- Holds a gearbox to a carrier's side plate and lets it slide to tension a toothed belt.
- Datum: the plate's inner face on the gearbox's axis, outward positive; mm.
- Side plate: 10 thick, with a lengthwise slot 56.2 wide for 3 of travel either way. Four countersunk M6 screws come from outside at ±20 lengthwise, ±43 in height. They go into two tapped strips, 56 x 12 x 8, behind the mount, one above the gearbox and one below.
- Gearbox, on the inside: 60 square, pilot 50 x 3, four M5 threads on a 70 circle, collar 17 across and 4 high on its shaft.
- Pulley hub with a 25 x 47 x 12 bearing at 4.5 to 16.5. It is pulled out from outside.
- The pulley's teeth start at 20; the belt runs at 28.5 and pulls with up to 460 N.
- The floor is 63.6 below the axis.
- 400 a year.

Belt pull acts 18 mm outboard of the pulley's bearing, so that bearing should sit as far out as it can, in a part that also centres the gearbox. I mill plate and boss from one piece of 6061.

Gearbox pilot (50.02 mm) and bearing seat (47.02 mm) are cut from the same side in one holding, so the shaft isn't forced out of line. The seat is a slip fit, which lets pulley and bearing come out together from outside.

The 56 mm boss leaves a 4.5 mm wall round the bearing and runs in the plate's slot, which guides it. It ends at 18, 2 mm short of the pulley's teeth.

The plate, 70 x 104 x 8 mm, has four slots that allow the same travel as the boss. The gearbox's M5 screws are countersunk into the face that slides on the side plate, so nothing catches there.

CAD program (CadQuery, mm):

```python
"""Motor mount. The gearbox seats on z = 0; the side plate's inner face, the brief's datum, is at z = 8. The boss slides in the side plate to tension the belt."""

import math
import cadquery as cq

BOSS_D, BOSS_END = 56, 26
MOUNT = (70, 104, 8)
MOUNT_SCREWS = (40, 86)
TENSION_TRAVEL = 6
SERVO_PILOT = 50
SERVO_PCD = 70
OUTPUT_COLLAR = 4
PULLEY_BEARING = (25, 47, 12)
CLEAR = {3: 3.4, 4: 4.5, 5: 5.5, 6: 6.6, 8: 9}
LEAD_IN = 0.5
SLIP = 0.02
SINK = 2.24  # countersinks to ISO 10642, in thread diameters
SIDES = (-1, 1)


def grid(size, centre=(0, 0)):
    return [(centre[0] + i * size[0] / 2, centre[1] + k * size[1] / 2) for i in SIDES for k in SIDES]


def circle(radius, count, first=0):
    return [(radius * math.cos(a), radius * math.sin(a)) for a in (math.radians(first + 360 * k / count) for k in range(count))]


pilot, seat = SERVO_PILOT + SLIP, PULLEY_BEARING[1] + SLIP
mount = (
    cq.Workplane("XY")
    .rect(*MOUNT[:2])
    .extrude(MOUNT[2])
    .edges("|Z")
    .fillet(6)
    .faces(">Z")
    .workplane(origin=(0, 0, MOUNT[2]))
    .pushPoints(grid(MOUNT_SCREWS))
    .slot2D(TENSION_TRAVEL + CLEAR[6], CLEAR[6])
    .cutThruAll()
    .faces(">Z")
    .workplane(origin=(0, 0, MOUNT[2]))
    .pushPoints(circle(SERVO_PCD / 2, 4, 45))
    .cskHole(CLEAR[5], SINK * 5, 90)
)
mount = (
    mount.union(cq.Workplane("XY").circle(BOSS_D / 2).extrude(BOSS_END))
    .faces(">Z")
    .workplane(origin=(0, 0, BOSS_END))
    .hole(seat)
    .cut(cq.Workplane("XY").circle(pilot / 2).extrude(OUTPUT_COLLAR))
)
mount = mount.faces(">Z").edges().chamfer(LEAD_IN)
mount = mount.faces("<Z").edges(cq.selectors.RadiusNthSelector(-1)).chamfer(LEAD_IN)

result = mount
```
